The foam belly of a display figure needs a stiff core by which it hangs from the chassis, a few kilograms in all.

Datum: the centre of the service opening, on the belly's flat inner floor. The opening in the foam is 152 mm long and 122 mm wide. The flat floor is an oval, about 270 mm wide at the datum and narrowing to about 130 mm at 80 mm behind it.

Four 10 mm chassis posts come down at 63 mm ahead and behind, 28 mm to each side. M5 studs enter them from below, through your part. Four 8 mm steel rods stiffen the foam. They start 60 mm from the datum: one ahead, one behind, and one to each side along a line 10 mm behind the datum.

A circuit board, 104 mm long and 72 mm wide, must come out downward for service. Expect damp. Twenty a year.

The load is light, so 3 mm S355 sheet is enough, and it is thick enough to weld the rods to. It is laser cut and stays flat. Bare S355 rusts in the damp, so the plate is painted once the rods are welded on, before it is glued to the foam.

The opening takes nearly all the length, so the bond to the foam has to be at the sides. A width of 200 mm gives 39 mm of glued foam on each side; the 160 mm length laps the opening by only 4 mm at each end. Corners of 70 mm radius keep the plate on the flat oval, clear of the rising foam.

The window is 108 x 80 mm, so the board passes with 2 mm to spare at each end and 4 mm at each side. Just over 6 mm of steel remains between the window and the 5.5 mm stud holes.

The rods lie on top. The front and rear ones lap the plate by 20 mm and the side ones by 40 mm, which is the length available for their welds.

CAD program (build123d, mm):

```python
"""Belly plate. The belly is bonded to it and to its ribs; the board comes out through its window."""

from build123d import *

CLEAR = {3: 3.4, 4: 4.5, 5: 5.5, 6: 6.6, 8: 9, 10: 11}  # ISO 273 clearance holes
HATCH_SCREWS = [(a * 63, b * 28) for a in (-1, 1) for b in (-1, 1)]
BELLY_PLATE_T = 3
BELLY_PLATE, BELLY_WINDOW = (160, 200, 70), (108, 80, 6)  # length, width, corner

with BuildPart() as plate:
    with BuildSketch():
        RectangleRounded(*BELLY_PLATE)
        RectangleRounded(*BELLY_WINDOW, mode=Mode.SUBTRACT)
        with Locations(*HATCH_SCREWS):
            Circle(CLEAR[5] / 2, mode=Mode.SUBTRACT)
    extrude(amount=BELLY_PLATE_T)

result = plate.part
```
